- Middle housing of a 2 inch ball valve; 6,000 a year. Datum: ball centre, pipe along X, stem up Z.
- Holds two seats of 76.7 mm diameter, face to face round a 74 mm ball.
- End caps land at X ±32.25 on a ring up to 87 mm across. Each has a tongue, 80.9 mm across and 2.5 mm long, that must crush an 81.1 mm gasket from 2.8 to 2.5 mm.
- Four M10 bolts pass at Y, Z ±35 and clamp 62 kN. The upper two need guiding.
- Stem: 15.9 mm shank; 20 mm collar with its top at Z 39.5, under a 1.5 mm washer, 20.8 mm across.
- Packing, 20.08 mm across, from Z 43.5 to 49.3, under an M22 x 1.5 gland.
- Handle tab, 9 mm wide, sweeps at radius 15.5 to 20 mm, down to Z 50.5. Stop it centred on -X and on +Y; up to 1,710 N, from 30 N m on the handle.
- 69 bar; ethanol, caustic, steam.

The barrel, neck, ears and stops make one awkward outline, so I cast it in 304 by the lost-wax process and machine only the bores, end faces and holes.

The chamber is 77 mm, 0.15 mm a side over the seats. Counterbores of 81 mm, 5 mm deep, leave 2.5 mm for the gasket under the tongue. The wall there is 3.0 mm: 6.9 x 40.5 / 3.0 = 93 MPa, under half of yield. After chamfers, 62 kN bears on 633 mm² of end face, 98 MPa.

The neck is bored in steps. A 21 mm recess holds the washer, a 16 mm hole stops the collar, and a 20 mm box takes the packing. The box is narrower than the thread's 20.5 mm crests and has a lead-in cone, so the rings go in uncut.

One 6 mm web forms both guide ears. The stop lugs are 8.5 mm wide from neck to tip and 4.5 mm tall, with their width on the side away from the tab. The 1,710 N acts 4.2 mm out from the root: 1,710 x 4.2 / (4.5 x 8.5² / 6) = 133 MPa, under two thirds of the yield of 205 MPa. A root 5.0 mm wide would reach 380 MPa, almost twice yield. Lugs 10 mm wide would overhang the neck and run into the lock lugs beside them.

The model, in CadQuery:

```python
"""Body."""

from math import hypot, sqrt
import cadquery as cq

flange_d = 87
bolt_pitch = 70
bolt_hole = 10.5
edge_break = 0.3
body_l, waist_d, collar_l, collar_ramp = 64.5, 84, 6.5, 2
rib_widths, panel_w, panel_y = (8, 18), 15, 42.3
neck_d, neck_top, neck_chamfer, cast_fillet = 28, 59, 0.5, 2
guide_t, guide_r, guide_round = 6, 9.5, 2
lock_lug_w, lock_lug_t, lock_lug_reach = 9.5, 3.5, 21
stop_lug_w, stop_lug_t, stop_lug_reach, lug_round = 8.5, 4.5, 19.5, 0.6
chamber_d, register_d, register_depth = 77, 81, 5
stem_hole, recess_d, recess_top = 16, 21, 41
box_d, box_floor, box_lead = 20, 43.5, 0.5  # the stuffing box is narrower than the thread's crests, behind a lead-in cone
gland_thread, fine_pitch, neck_thread_l, neck_relief_d, relief_w = 22, 1.5, 6.5, 22.3, 2.5
tab_w = 9
body_x = body_l / 2
gasket_x = body_x - register_depth
lug_top = neck_top - neck_chamfer
neck_core_d = gland_thread - fine_pitch
neck_thread_z = neck_top - neck_thread_l
neck_relief_z = neck_thread_z - relief_w


def body_casting():
    """The outside of the body, before it is bored."""
    collar_x, collar_r, waist_r = body_x - collar_l, flange_d / 2, waist_d / 2

    # One web gives the guide ears of both upper bolts
    top, apex = bolt_pitch / 2 + guide_r, -guide_r * sqrt(2)
    neck = (
        cq.Workplane("YZ", origin=(-guide_t / 2, 0, 0))
        .polyline([(0, apex), (top - apex, top), (apex - top, top)])
        .close()
        .extrude(guide_t)
        .edges("|X and >Z")
        .fillet(guide_r)
        .faces("|X")
        .edges()
        .fillet(guide_round)
        .union(cq.Workplane("XY").circle(neck_d / 2).extrude(lug_top))
    )

    # Lugs for a lock slide, which this lever doesn't have
    lock_lug = cq.Workplane("XY", origin=(0, 0, lug_top - lock_lug_t)).box(
        lock_lug_reach, lock_lug_w, lock_lug_t, centered=(False, True, False)
    )
    # Stops for the lever's tab, as wide as the neck carries clear of the lock lugs
    stop = [(0, tab_w / 2), (stop_lug_reach, tab_w / 2), (stop_lug_reach, tab_w / 2 + stop_lug_w), (0, tab_w / 2 + stop_lug_w)]
    stops = (
        cq.Workplane("XY", origin=(0, 0, lug_top - stop_lug_t))
        .polyline([(-out, -side) for out, side in stop])
        .close()
        .polyline([(side, out) for out, side in stop[::-1]])  # the shut stop, behind the neck
        .close()
        .extrude(stop_lug_t)
    )
    lugs = (
        lock_lug.union(lock_lug.rotate((0, 0, 0), (0, 0, 1), -90))
        .union(stops)
        .edges("|Z")
        .filter(lambda e: hypot(e.Center().x, e.Center().y) > neck_d / 2)
        .fillet(lug_round)
    )

    def at_neck_foot(edge):
        """Whether the edge is where the neck and its web meet the waist."""
        ends = edge.startPoint(), edge.endPoint()
        on_waist = all(abs(hypot(p.y, p.z) - waist_r) < 0.01 for p in ends)
        return on_waist and edge.Center().z > 1 and abs(edge.Center().x) < neck_d / 2

    half = [(collar_x - collar_ramp, waist_r), (collar_x, collar_r), (body_x, collar_r), (body_x, 0)]
    body = (
        cq.Workplane("XY")
        .polyline([(-x, -r) for x, r in half[::-1]] + [(x, -r) for x, r in half])
        .close()
        .revolve(360, (0, 0, 0), (1, 0, 0))
        .union(neck)
        .edges()
        .filter(at_neck_foot)
        .fillet(cast_fillet)
        .union(lugs)
    )

    # Ribs from the neck to the collars
    flank = collar_r - chamber_d / 2
    for x, width in zip((0, collar_x), rib_widths):
        section = (
            cq.Sketch()
            .circle(collar_r)
            .push([(0, collar_r - flank / 2)])
            .trapezoid(width + 2 * flank, flank, 45, mode="i")
        )
        rib = cq.Workplane("YZ", origin=(x, 0, 0)).placeSketch(section).extrude(-collar_x)
        body = body.union(rib, clean=False)

    # Flat side panel
    panel = cq.Workplane("XZ").rect(2 * collar_x, panel_w).extrude(panel_y)
    return body.union(panel, clean=False)


neck_tip = cq.Solid.makeCone(neck_d / 2, neck_d / 2 - neck_chamfer, neck_chamfer, pnt=cq.Vector(0, 0, lug_top))
body = body_casting().union(cq.Workplane(obj=neck_tip), clean=False)

half = [(gasket_x, chamber_d / 2), (gasket_x, register_d / 2), (body_x, register_d / 2), (body_x, 0)]
chamber = (
    cq.Workplane("XY")
    .polyline([(-x, r) for x, r in half[::-1]] + half)
    .close()
    .revolve(360, (0, 0, 0), (1, 0, 0))
)
rims = (body_x, flange_d), (body_x, register_d), (gasket_x, chamber_d)
body = (
    body.cut(chamber, clean=False)
    .edges("%CIRCLE")
    .filter(lambda e: any(abs(abs(e.Center().x) - x) < 0.01 and abs(e.radius() - d / 2) < 0.01 for x, d in rims))
    .chamfer(edge_break)
)

# Stem bore: recess for the collar, guide, stuffing box, lead-in, relief and gland thread
bore = [(0, 0), (recess_d, 0), (recess_d, recess_top), (stem_hole, recess_top), (stem_hole, box_floor), (box_d, box_floor),
        (box_d, neck_relief_z - box_lead), (neck_core_d, neck_relief_z), (neck_relief_d, neck_relief_z), (neck_relief_d, neck_thread_z),
        (gland_thread, neck_thread_z), (gland_thread, lug_top), (gland_thread + 2 * neck_chamfer, neck_top), (0, neck_top)]
stem_bore = (
    cq.Workplane("XZ")
    .polyline([(d / 2, z) for d, z in bore])
    .close()
    .revolve(360, (0, 0, 0), (0, 1, 0))
)

bolt_holes = (
    cq.Workplane("YZ", origin=(-guide_t, 0, 0))
    .pushPoints([(-bolt_pitch / 2, bolt_pitch / 2), (bolt_pitch / 2, bolt_pitch / 2)])
    .circle(bolt_hole / 2)
    .extrude(2 * guide_t)
)

result = body.cut(stem_bore, clean=False).cut(bolt_holes, clean=False)
```
